A small off-road rover has two lower frame rails. This crosspiece joins them at the rear and carries the pivot of the rear swing arm.

Datum: the vehicle's centreline, at the height of the rails' axes.

- The rails are 30 mm square. Their axes lie 121.2 mm each side of the datum here, and converge toward the front by 3.7 degrees each.
- Two upright pivot plates, 6 mm thick, are welded on top, from 100 to 106 mm each side. Their feet stand 15 mm above the datum, level with the rails' top faces, and need support for 15 mm ahead of and behind the crosspiece's axis.
- With one rear wheel carrying the whole axle, one plate pushes down and the other pulls up with 1,820 N.
- It is welded in place and lives in mud and spray.
- Ten are needed a year.

The pivot plates stand almost against the rails: their middles are 103 mm out, and the rails' inner faces 106.2 mm. The 1,820 N therefore acts on a lever of only 3.2 mm, and 5.8 N m on a section modulus of about 1,800 mm³ gives 3 MPa. Strength doesn't set the section; the joints do.

I use the rails' own size, 30 × 30 × 2 mm square tube in S355. Its top face then lies flush with theirs, so the plates' feet sit level. The corners of crosspiece and rails are rounded to 4 mm, though. The flat top alone would bear the feet for only 11 mm each side of the axis, 4 mm short of the need, and at the ends the top and bottom walls face the rails' rounded edges, not their flat sides. I have both gaps filled with weld before the plates are set down, because the rails then close off the feet's outer sides. The welder fills the joints at the rails, builds up the tube's two upper edges over the last 10 mm at each end, and grinds it all flush on top. The 4 mm of fill brings the flat to 11 + 4 = 15 mm each side, as the feet need. The program draws the tube as it is sawn, since this weld is laid in the frame.

The piece is sawn to 212.4 mm on its axis. Both ends are mitred by 3.7 degrees to follow the converging rails, which makes the rear face about 2 mm longer than the axis. It needs no holes, because everything on it is welded. Powder coating follows the welding.

The part in build123d (millimetres):

```python
"""Rear member. z runs along its axis to the right, from its left end, 106.2 mm left of the datum; x points forward and y up."""

import math
from functools import cache
from build123d import *

SIDE_X, SIDE_Y, SIDE_YAW = 118, 400, 3.7


def side_x(y):
    return SIDE_X - (y - SIDE_Y) * math.tan(math.radians(SIDE_YAW))


BOX, BOX_WALL, BOX_R = 30, 2, 4
SWING_PIVOT = (350, 300)  # y ahead of the rear axle, z above the floor
REAR_MEMBER_Y = SWING_PIVOT[0]


def box_tube(length, start=0, end=0):
    """Square tube along z from 0; start and end are mitres about y."""
    with BuildPart() as tube:
        with BuildSketch(Plane.XY.offset(-BOX)):
            RectangleRounded(BOX, BOX, BOX_R)
            RectangleRounded(BOX - 2 * BOX_WALL, BOX - 2 * BOX_WALL, BOX_R - BOX_WALL, mode=Mode.SUBTRACT)
        extrude(amount=length + 2 * BOX)
        split(bisect_by=Plane((0, 0, 0), z_dir=(-math.tan(math.radians(start)), 0, 1)), keep=Keep.TOP)
        split(bisect_by=Plane((0, 0, length), z_dir=(-math.tan(math.radians(end)), 0, 1)), keep=Keep.BOTTOM)
    return tube.part


def member(y):
    return round(2 * side_x(y) - BOX / math.cos(math.radians(SIDE_YAW)), 1), SIDE_YAW, -SIDE_YAW


@cache
def make_rear_member():  # as sawn; in the frame, weld squares its upper edges under the pivot plates' feet
    return box_tube(*member(REAR_MEMBER_Y))


result = make_rear_member()
```
